- A round window in an oil-filled housing, through which an operator reads how much gas has gathered.
- The seat is 55 mm across and will be cut as deep as the glass needs. Rubber gaskets, 1.6 mm thick when squeezed, lie on both faces, and a lip on each keeps the rim off the metal.
- Clear opening 44 mm on the oil side, 45 mm outside.
- The oil surface behind it measures 58 cm². Marks about 50 cm³ apart are wanted over most of the opening.
- Pressure 2.5 bar from the oil side.
- Hot oil to 100 °C behind, cold rain in front.
- 4,000 a year.

Rain on a hot window calls for low expansion. Borosilicate 3.3 expands about a third as much as window glass, and it can be engraved after cutting.

The disc is 53 mm across, which leaves 1 mm all round for the gaskets' lips. It is cut from 8 mm sheet. Taken as supported at its rim, it sees 1.2 × 0.25 × (26.5/8)² = 3.3 MPa at 2.5 bar, about half the usual 7 MPa design value.

Cutting leaves both edges of the rim sharp. Raw glass cuts fingers and gaskets, and its chips start cracks, so the rim is ground and each edge has a chamfer of 0.5 mm at 45°.

On 58 cm², 50 cm³ is a fall of 8.6 mm, so the ticks stand 8.5 mm apart. Five of them, 13 long and 1 wide, branch to either side of a spine in turn. Their outermost corners lie at a radius of 21.8 mm, just inside the 22 mm opening.

The lines are ground 0.2 mm deep on the oil side. Pressure puts that face in compression, so the cuts do not start a crack.

CAD program (OpenSCAD, mm):

```openscad
// Scale glass. The scale faces the oil, whose pressure puts that face in compression.

$fn = 180;
eps = 0.01;

GLASS_D = 53;
GLASS_T = 8;
// both edges of the ground rim, at 45 degrees
CHAMFER = 0.5;
// about 50 cm3 of gas from tick to tick
TICKS = 5;
TICK_PITCH = 8.5;
TICK_L = 13;
TICK_W = 1;
TICK_DEEP = 0.2;

module plain_glass() {
    r = GLASS_D / 2;
    rotate_extrude()
        polygon([[0, 0], [r - CHAMFER, 0], [r, CHAMFER],
                 [r, GLASS_T - CHAMFER], [r - CHAMFER, GLASS_T], [0, GLASS_T]]);
}

// The engraved lines: a spine, and ticks to either side in turn.
module scale_lines() {
    square([TICK_W, (TICKS - 1) * TICK_PITCH + TICK_W], center = true);
    for (k = [0 : TICKS - 1])
        translate([pow(-1, k) * TICK_L / 2, (k - floor(TICKS / 2)) * TICK_PITCH])
            square([TICK_L, TICK_W], center = true);
}

difference() {
    plain_glass();
    translate([0, 0, GLASS_T - TICK_DEEP])
        linear_extrude(height = TICK_DEEP + eps)
            scale_lines();
}
```
